This plate closes the top of a wafer robot's column, in class 1 air. It lies on the frame at z = 0 and carries the top flange at z = 12 mm. (x, y) count from the axis, y rearward.

- Frame: M6 threads at (±39.5, 112), (±67, 103); M5 at (±125, ±7); M4 at (±38, −104.5); 4 mm dowels at (±39.5, 101).
- Flange: 263.7 mm register; M4 threads at radius 120, at 35, 145, 200, 240, 300 and 340°.
- Lift screw: bearing 22 × 6 at (0, 93.5), free to shift 0.5 mm up or down.
- Mast: 88.9 mm; its floating seal, 102 mm across, rests on the plate.
- Bumpers: M6, hanging at (±73, 46), 445 N each.

With the bumpers squashed, the 108 mm mast flange, screw heads included, reaches z = 9.2 and the 28 mm ball nut z = 4. Keep it light. 300 a year.

Most of the plate only has to close the column, so it is hollowed from below to a web of 2.5 mm. That lets the mast's flange rise to z = 9.2 with 0.3 mm left, and takes off about 0.6 kg (234 cm² × 0.95 cm × 2.7 g/cm³). The full 12 mm stays round the rim, the bumpers and the screw's bearing.

The bearing's pocket is 7 mm deep for a 6 mm bearing, which gives the 0.5 mm each way. It is bored to 22.02 mm, because at 22.00 mm, the bearing's own size, the ring might bind instead of sliding. Under it a recess 30 mm wide and 4.3 mm deep takes the ball nut. At 4 mm deep it would have nothing to spare: at z = 4 the nut would meet the ledge under the bearing. The further 0.3 mm gives the nut the same gap as the mast's flange has, and leaves a ledge of 0.7 mm, which carries no load because the bearing floats.

A 92 mm bore clears the mast by 1.5 mm and leaves a ledge 5 mm wide under the seal.

The flange covers the top, so the frame's screw heads are sunk there; the flange's own screws go in from below.

It is milled from 6061-T6 plate, which needs no mould at 300 a year. The rim, 263.6 mm across, and the bearing's seat are cut from the same dowel holes. Clear anodising leaves fits and threads bare.

CAD program (CadQuery, mm):

```python
"""Head plate. It closes the cage, and carries the screw's floating bearing and the mast's seal"""

import math
import cadquery as cq


def polar(radius, angles):
    return [(radius * math.cos(math.radians(a)), radius * math.sin(math.radians(a))) for a in angles]


def left_right(*points):
    return [(side * x, y) for side in (-1, 1) for x, y in points]


def both_sides(*points):
    return [(x, side * y) for side in (-1, 1) for x, y in points]


WIDE_SLIP = 0.1
SEAT_PLAY = 0.02  # round the bearing's outer ring, so that it slides
DOWEL_PLAY = 0.05
DOWEL_SEAT = 6  # depth of the dowels' blind holes; the dowels stand 4 out of the frame
LEAD_IN = 0.4
CLEARANCE = {2: 2.4, 3: 3.4, 4: 4.5, 5: 5.5, 6: 6.6}  # ISO 273 medium
COUNTERBORE = {3: 6.5, 4: 8, 5: 9.5, 6: 11}  # across
BASE_T = 16
COLUMN_D = 266.7
COVER_T = 1.5
FRAME_R = COLUMN_D / 2 - COVER_T
BOTTOM_T = 14
FRAME_Z, FRAME_H, FRAME_PLATE_D = BASE_T + BOTTOM_T, 687, 2 * FRAME_R - WIDE_SLIP
FRAME_TOP = FRAME_Z + FRAME_H
HEAD_PLATE_T = 12
HEAD_WEB = 2.5
GRIP = {4: 7.5, 5: 6, 6: 5.5}  # of the plate under the heads of the frame's screws
HOLLOW_D, HOLLOW_YS, HOLLOW_CORNER = 222, (-92, 74), 8.5  # across, its limits in y, and its corners' radius
TOP_BORE = 92
FLANGE_GRIP = 6
FLANGE_SCREWS = polar(120, (35, 145, 200, 240, 300, 340))
POST_SCREWS = both_sides((125, 7))
SPINE_SCREWS, SPINE_DOWELS = left_right((39.5, 112), (67, 103)), left_right((39.5, 101))
BUMPER_D = 20
BUMPER_STUD = 8
BUMPERS = left_right((73, 46))
PANEL_Y = 110
PANEL_BACK = 11
PANEL_SCREWS = left_right((38, -PANEL_Y + PANEL_BACK / 2))
SCREW_Y = 93.5
TOP_BEARING_Z, BEARING_FLOAT, NUT_ROOM = FRAME_TOP + 5.5, 0.5, 4.3  # the screw's floating bearing; the ball nut rises to 4 under it
NUT_D = 28
SMALL_BEARING = (10, 22, 6)


def outer_land(bearing):
    return round(bearing[1] - 0.3 * (bearing[1] - bearing[0]))


def head_plate_hollow():
    """The mast's flange rises into it; the bumpers stand beside it."""
    x, y = BUMPERS[-1]
    margin = BUMPER_D / 2 + 2
    r = HOLLOW_D / 2
    low, high = HOLLOW_YS
    neck, shoulder = x - margin, y - margin
    low_x, shoulder_x = math.sqrt(r**2 - low**2), math.sqrt(r**2 - shoulder**2)
    return (
        cq.Workplane("XY")
        .moveTo(low_x, low)
        .threePointArc((r, 0), (shoulder_x, shoulder))
        .lineTo(neck, shoulder)
        .lineTo(neck, high)
        .lineTo(-neck, high)
        .lineTo(-neck, shoulder)
        .lineTo(-shoulder_x, shoulder)
        .threePointArc((-r, 0), (-low_x, low))
        .close()
        .extrude(HEAD_PLATE_T - HEAD_WEB)
        .edges("|Z")
        .fillet(HOLLOW_CORNER)
    )


top = cq.Workplane("XY", origin=(0, 0, HEAD_PLATE_T))
under = cq.Workplane("XY")
screw = [(0, SCREW_Y)]

plate = (
    cq.Workplane("XY")
    .circle(FRAME_PLATE_D / 2)
    .circle(TOP_BORE / 2)
    .extrude(HEAD_PLATE_T)
    .edges("%CIRCLE")
    .chamfer(LEAD_IN)
    .cut(head_plate_hollow())
)

for size, screws in ((6, SPINE_SCREWS), (5, left_right(*POST_SCREWS)), (4, PANEL_SCREWS)):
    plate = (
        plate.copyWorkplane(top)
        .pushPoints(screws)
        .cboreHole(CLEARANCE[size], COUNTERBORE[size], HEAD_PLATE_T - GRIP[size])
    )

plate = (
    plate.copyWorkplane(under)
    .pushPoints(FLANGE_SCREWS)
    .circle(CLEARANCE[4] / 2)
    .cutBlind(HEAD_PLATE_T)
    .pushPoints(FLANGE_SCREWS)
    .circle(COUNTERBORE[4] / 2)
    .cutBlind(HEAD_PLATE_T - FLANGE_GRIP)
    .pushPoints(screw)
    .circle((NUT_D + 2) / 2)
    .cutBlind(NUT_ROOM)
    .pushPoints(screw)
    .circle(outer_land(SMALL_BEARING) / 2)
    .cutBlind(HEAD_PLATE_T)
    .pushPoints(BUMPERS)
    .circle(6 / 2)
    .cutBlind(BUMPER_STUD + 2.5)
    .pushPoints(SPINE_DOWELS)
    .circle((4 + DOWEL_PLAY) / 2)
    .cutBlind(DOWEL_SEAT)
)

bearing_seat = TOP_BEARING_Z - BEARING_FLOAT - FRAME_TOP
plate = (
    plate.copyWorkplane(top)
    .pushPoints(screw)
    .circle((SMALL_BEARING[1] + SEAT_PLAY) / 2)
    .cutBlind(bearing_seat - HEAD_PLATE_T)
)

result = plate
```
